A breaker box stands on an upright mounting plate, and this part is its left wall, from the box's top edge down to its floor 1010 mm below. The outer face of the 2 mm front cover lies 282 mm from the plate. Cover and plate have 5.5 mm holes beside this wall: in the cover 15 mm in from the box's outer face, at 37.5, 327.5, 617.5 and 907.5 mm below the top; in the plate 16 mm in, at 122.5 and 822.5 mm. A cable leaves through a 40 mm grommet, centred 55 mm below the top and 72 mm from the plate. The breaker hangs on the plate, so the wall carries only itself and its share of the cover; 400 a year, in a ventilated enclosure that stands outdoors.

With so little load, stiffness and easy fitting decide. A channel of 2 mm DC01 does it: a web 280 mm deep, which fills the space between plate and cover, and a 26 mm flange along each edge. It is laser-cut, folded twice and powder coated.

Both flanges turn inward. The outside stays smooth, and the screws lie within the box's outline. The flanges have 3.8 mm holes in which 4.8 mm tapping screws cut their own thread, so nobody has to hold a nut inside the box: four in front for the cover and two behind for the plate. Flanges of 26 mm leave about 10 mm of metal beyond each screw's centre. The 40 mm cable hole is cut in the web.

The part in CadQuery (millimetres):

```python
"""Breaker box left side.

x counts from the box's middle, y from the cover's outer face toward the plate,
and z upward; the box's top edge is at z = 2375.
"""

import cadquery as cq

SHEET = 2  # 14 gauge
BEND = 2  # inside radius
PILOT = 3.8  # for thread-forming screws
BOX_HALF = 380
BOX_Z = (1430, 2375)
BOX_DEPTH = 282
BOX_FLANGE = 26
BREAKER_BOX_FOOT = 1365
GLAND_HOLE = 40
SIDE_GLAND = (210, 2320)

BOX_MIDDLE = sum(BOX_Z) / 2
height = BOX_Z[1] - BREAKER_BOX_FOOT

# A folded strip
inside = (
    cq.Workplane("XY", origin=(-BOX_HALF + SHEET, 2 * SHEET, BREAKER_BOX_FOOT))
    .box(BOX_FLANGE, BOX_DEPTH - 3 * SHEET, height, centered=False)
    .edges("|Z and <X")
    .fillet(BEND)
)
side = (
    cq.Workplane("XY", origin=(-BOX_HALF, SHEET, BREAKER_BOX_FOOT))
    .box(BOX_FLANGE, BOX_DEPTH - SHEET, height, centered=False)
    .edges("|Z and <X")
    .fillet(BEND + SHEET)
    .cut(inside)
)

cover_screws = (
    cq.Workplane("XZ")
    .center(-BOX_HALF + 15, BOX_MIDDLE)
    .rarray(1, 290, 1, 4)
    .circle(PILOT / 2)
    .extrude(-8)
)
back_screws = (
    cq.Workplane("XZ", origin=(0, BOX_DEPTH, 0))
    .center(-BOX_HALF + 16, BOX_MIDDLE)
    .rarray(1, 700, 1, 2)
    .circle(PILOT / 2)
    .extrude(8)
)
side_hole = (
    cq.Workplane("YZ", origin=(-BOX_HALF, 0, 0))
    .center(*SIDE_GLAND)
    .circle(GLAND_HOLE / 2)
    .extrude(8)
)

result = side.cut(cover_screws).cut(back_screws).cut(side_hole)
```
